A motor's carbon brush, its spring and its live terminal sit in a holder with a round opening. We need the closure that holds them down and that a technician removes to change the brush.

Heights are from the terminal's upper face, on which the closure must press.
- The holder's outer face is at 3.8 mm.
- From there an M10 x 0.75 thread runs 3.9 mm deep.
- The terminal is a flat disc 8.9 mm across with a 2.8 mm hole in its middle. A rivet head in that hole stays 0.2 mm below its face.
- The closure may stand up to 3 mm above the holder.
- The brush spring pushes outward with 1.7 N.
- The terminal carries up to 36 V, and the outside can be touched.
- The holder reaches about 100 °C.
- An ordinary flat screwdriver must fit. Make 40,000 a year.

It must insulate, and must not creep loose in a holder at 100 °C. A phenolic moulding does both. The thread is chased after moulding, which gives a cleaner fine pitch than a split mould and leaves no parting line across it.

The cap is 4.8 mm high, so it stands 1 mm above the holder. Its lower 1.1 mm is a plain nose, 7.4 mm across at the tip, that presses flat on the terminal around the rivet hole. Above it the M10 x 0.75 thread engages over 2.7 mm. The holder's thread runs 1.2 mm deeper, so the cap always lands on the terminal before it runs out of thread. With 1.7 N behind it, so short a thread is ample.

The screwdriver slot is 1.2 mm wide and 1.5 mm deep, and leaves 3.3 mm of solid below. It is 7.4 mm long and closed at both ends, so it does not cut the thread.

The part in build123d (millimetres):

```python
"""Brush cap. Origin: centre of the face that holds the terminal down against the brush's spring."""

from build123d import *

LEAD_IN = 0.5
EDGE = 0.3
HEAD_H = 6
CAP_D = 10
CAP_PROUD = 1
CAP_THREAD_L = 2.7
CAP_NOSE_D, CAP_SLOT_W, CAP_SLOT_DEPTH = 7.4, 1.2, 1.5
RECESS_Z = 0.9
DISC_T = 0.5
TAB_T = 0.8
TERMINAL_Z = RECESS_Z + DISC_T
CAP_Z = TERMINAL_Z + TAB_T


def profile(*points):
    """A half section of (radius, z) points, to be revolved about Z; a third number rounds that corner."""
    with BuildSketch(Plane.XZ) as half:
        Polygon(*[p[:2] for p in points], align=None)
        for p in points:
            if len(p) == 3:
                fillet(half.vertices().sort_by_distance((p[0], p[1], 0))[0], p[2])
    return half.sketch


CAP_H = HEAD_H + CAP_PROUD - CAP_Z
CAP_NOSE_H = HEAD_H - CAP_THREAD_L - CAP_Z

r = CAP_D / 2
with BuildPart() as cap:
    revolve(profile(
        (0, 0), (CAP_NOSE_D / 2, 0), (CAP_NOSE_D / 2 + LEAD_IN, CAP_NOSE_H), (r - LEAD_IN, CAP_NOSE_H),
        (r, CAP_NOSE_H + LEAD_IN), (r, CAP_H - EDGE), (r - EDGE, CAP_H), (0, CAP_H)), Axis.Z)
    with BuildSketch(Plane.XY.offset(CAP_H)):  # screwdriver slot
        Rectangle(CAP_SLOT_W, CAP_NOSE_D)
    extrude(amount=-CAP_SLOT_DEPTH, taper=2, mode=Mode.SUBTRACT)

result = cap.part
```
